Two shafts in a robot's wrist each need a toothed pulley of the same design, so 800 a year. Each drives an equal pulley at the same speed. One pair stands 99.5 mm apart with an HTD 300-5M-9 belt, the other 154.5 mm apart with an HTD 410-5M-9 belt. Idlers take up the last millimetre of slack.

The shaft is 15 mm in diameter. It has a key 2 mm wide and 8 mm long that stands 0.8 mm proud, and a flat 0.5 mm deep on the opposite side. Behind one pulley is a ball bearing whose inner ring is 19.2 mm across; its outer ring and seal must not be touched. Behind the other is a spacer, 18 mm across. Each shaft ends 13 mm in front of these. The belt goes on from the open end, where a separate disc will hold it.

Peak torque is 2.5 N m, and speed reaches 6000 rpm. The room is dry.

The belts settle the teeth: (300 − 2 × 99.5) / 5 and (410 − 2 × 154.5) / 5 both come to 20, with about 1 mm of slack. That makes the pulley 30.7 mm over its tips.

At 6000 rpm a light wheel helps the motor, so it is 7075-T6, turned and grooved on the mill. The key presses on its groove with 2500 / 7.5 = 333 N over about 5.2 mm², or 64 MPa, which this alloy bears easily.

The whole pulley is 13 mm long and ends flush with the shaft. It starts with a boss 19 mm across and 1 mm high, which stays clear of the bearing's outer ring and seal. A 35 mm rim follows and guides the belt on that side. The remaining 11 mm is toothed for the 9 mm belt and open at the end.

An M4 set screw opposite the keyway bears on the shaft's flat and holds the pulley in place.

The model, in build123d:

```python
"""Cross pulley."""

import math
from collections import namedtuple
from build123d import *

PITCH = {3: 0.5, 4: 0.7, 5: 0.8, 6: 1, 8: 1.25, 10: 1.5, 12: 1.75, 16: 2}
TAP_DRILL = {3: 2.5, 4: 3.3, 5: 4.2, 6: 5, 8: 6.8, 10: 8.5, 12: 10.2, 16: 14}
LEAD_IN = 0.5
DRILL_POINT = 140
CENTRE = ((0, 0),)


def facing(way, x=0, y=0, z=0):
    """The plane through a point that looks along "+X" ... "-Z"."""
    normal = Vector(*[(way[1] == axis) * (1 if way[0] == "+" else -1) for axis in "XYZ"])
    return Plane((x, y, z), x_dir=(0, 1, 0) if way[1] == "X" else (1, 0, 0), z_dir=normal)


def polar(radius, angle):
    return radius * math.cos(math.radians(angle)), radius * math.sin(math.radians(angle))


def turned(profile, plane=Plane.XY, mode=Mode.ADD):
    """Revolves (diameter, height) points about the plane's normal."""
    face = Face(Wire.make_polygon([plane.from_local_coords((d / 2, 0, z)) for d, z in profile]))
    revolve(face, Axis(plane.origin, plane.z_dir), mode=mode)


def block(x0, x1, y0, y1, z0, z1, plane=Plane.XY, mode=Mode.ADD):
    add(plane * Solid.make_box(x1 - x0, y1 - y0, z1 - z0, Plane((x0, y0, z0))), mode=mode)


def hull(circles, grow=0):
    """The face inside a band round circles (x, y, radius), which are listed counter-clockwise."""
    circles = [(x, y, r + grow) for x, y, r in circles]
    pairs = list(zip(circles, circles[1:] + circles[:1]))
    leave = [math.atan2(b[1] - a[1], b[0] - a[0]) - math.acos((a[2] - b[2]) / math.dist(a[:2], b[:2])) for a, b in pairs]
    on = lambda c, t: (c[0] + c[2] * math.cos(t), c[1] + c[2] * math.sin(t))
    edges = []
    for k, (a, b) in enumerate(pairs):
        middle = leave[k - 1] + (leave[k] - leave[k - 1]) % math.tau / 2
        edges += [Edge.make_three_point_arc(on(a, leave[k - 1]), on(a, middle), on(a, leave[k])), Edge.make_line(on(a, leave[k]), on(b, leave[k]))]
    return Face(Wire(edges))


def prism(face, z0, z1, plane=Plane.XY, mode=Mode.ADD):
    extrude(plane.offset(z0) * face, z1 - z0, dir=plane.z_dir, mode=mode)


Round = namedtuple("Round", "outside inside", defaults=((),))


def stepped(start, *steps, bore=False, edge=0.3):
    """A profile from steps (diameter, height at which it ends), with a chamfer on each free corner."""
    way, points = 1 if bore else -1, []
    for k, (d, end) in enumerate(steps):
        free = [not 0 <= j < len(steps) or way * (steps[j][0] - d) > 2 * edge for j in (k - 1, k + 1)]
        points += [(d + way * 2 * edge, start), (d, start + edge)] if free[0] else [(d, start)]
        points += [(d, end - edge), (d + way * 2 * edge, end)] if free[1] else [(d, end)]
        start = end
    return points


def lathe(piece):
    turned([*piece.outside, *(piece.inside or [(0, piece.outside[0][1]), (0, piece.outside[-1][1])])[::-1]])


Seat = namedtuple("Seat", "name plane d depth fit island at", defaults=(False, 0, CENTRE))  # fit: H7, with a lead-in
Pocket = namedtuple("Pocket", "name plane circles depth")  # its outline is hull(circles)
Holes = namedtuple("Holes", "name plane at d depth kind point", defaults=("drilled", DRILL_POINT))  # kind: drilled, tapped or reamed


def drilled_depth(holes):
    return holes.depth + {"drilled": 0, "reamed": 1.5, "tapped": 2 * PITCH.get(holes.d, 0)}[holes.kind]


def drill_size(holes):
    return {"drilled": holes.d, "reamed": round(holes.d - 0.2, 1), "tapped": TAP_DRILL.get(holes.d)}[holes.kind]


def machine(cuts):
    for cut in cuts:
        if isinstance(cut, Pocket):
            prism(hull(cut.circles), -cut.depth, 0, cut.plane, Mode.SUBTRACT)
            continue
        if isinstance(cut, Seat):
            mouth = [(cut.d + 2 * LEAD_IN, 0), (cut.d, -LEAD_IN)] if cut.fit else [(cut.d, 0)]
            profile = [(cut.island, 0), *mouth, (cut.d, -cut.depth), (cut.island, -cut.depth)]
        else:
            d, depth = drill_size(cut), drilled_depth(cut)
            pilot = [(d, -cut.depth), (d, -depth)] if d < cut.d else []
            profile = [(0, 0), (cut.d, 0), (cut.d, -cut.depth), *pilot, (0, -depth - d / 2 / math.tan(math.radians(cut.point / 2)))]
        tool = Solid.revolve(Face(Wire.make_polygon([(d / 2, 0, z) for d, z in profile])), 360, Axis.Z)
        add([cut.plane.location * Pos(*p) * tool for p in cut.at], mode=Mode.SUBTRACT, clean=False)


Key = namedtuple("Key", "side length sunk keyway")  # DIN 6885 A; depths in the shaft and in the hub
THIN_KEY = Key(2, 8, 1.2, 0.9)
BELT_PITCH, GROOVE_RADIUS, GROOVE_DEPTH, TIP_RADIUS = 5, 1.65, 2.2, 0.45
Pulley = namedtuple("Pulley", "teeth blank toothed screw_at key", defaults=(THIN_KEY,))


def pulley_d(teeth):
    return round(teeth * BELT_PITCH / math.pi - 1.14, 1)


def groove_arcs(teeth, inset=0):
    """Tip, root and tip of the groove on the x axis, each as start, middle and end; inset: for the middle of a cutter."""
    root_at, tip_at = pulley_d(teeth) / 2 - GROOVE_DEPTH + GROOVE_RADIUS, pulley_d(teeth) / 2 - TIP_RADIUS
    angle = math.degrees(math.acos((root_at ** 2 + tip_at ** 2 - (GROOVE_RADIUS + TIP_RADIUS) ** 2) / (2 * root_at * tip_at)))
    centre = Vector(polar(tip_at, angle))
    out, inward = centre.normalized(), (Vector(root_at, 0) - centre).normalized()
    tip = [centre + way.normalized() * (TIP_RADIUS + inset) for way in (out, out + inward, inward)]
    other = [Vector(p.X, -p.Y) for p in tip[::-1]]
    return [tip, [tip[-1], Vector(root_at - GROOVE_RADIUS + inset, 0), other[0]], other]


def wrist_pulley(teeth, bore, boss):
    return Pulley(teeth, Round(stepped(0, (boss, 1), (round(pulley_d(teeth) + 4.5), 2), (pulley_d(teeth), 13)), stepped(0, (bore, 13), bore=True)), (2, 13), 7.5)


CROSS_PULLEY = wrist_pulley(20, 15, 19)


def set_screw_cuts(blank, z):
    radius = next(d for d, height in blank.outside if height > z) / 2
    return [Holes("set screw", facing("+X", radius, 0, z), CENTRE, 4, radius - 2, "tapped")]


def first_bore(blank):
    return blank.inside[1][0]


def keyway(key, bore, end):
    block(-bore / 2 - key.keyway, 0, -key.side / 2, key.side / 2, 0, end, mode=Mode.SUBTRACT)


pulley = CROSS_PULLEY

arcs = groove_arcs(pulley.teeth)
first, end = arcs[0][0], arcs[-1][-1]
groove = Face(Wire([*[Edge.make_three_point_arc(*arc) for arc in arcs], *Wire.make_polygon([end, end * 1.1, first * 1.1, first], close=False).edges()]))
with BuildPart() as part:
    lathe(pulley.blank)
    with BuildSketch(Plane.XY.offset(pulley.toothed[0])):
        with PolarLocations(0, pulley.teeth):
            add(groove)
    extrude(amount=pulley.toothed[1] - pulley.toothed[0], dir=(0, 0, 1), mode=Mode.SUBTRACT)
    if pulley.screw_at:
        machine(set_screw_cuts(pulley.blank, pulley.screw_at))
        keyway(pulley.key, first_bore(pulley.blank), pulley.blank.outside[-1][1])

result = part.part
```
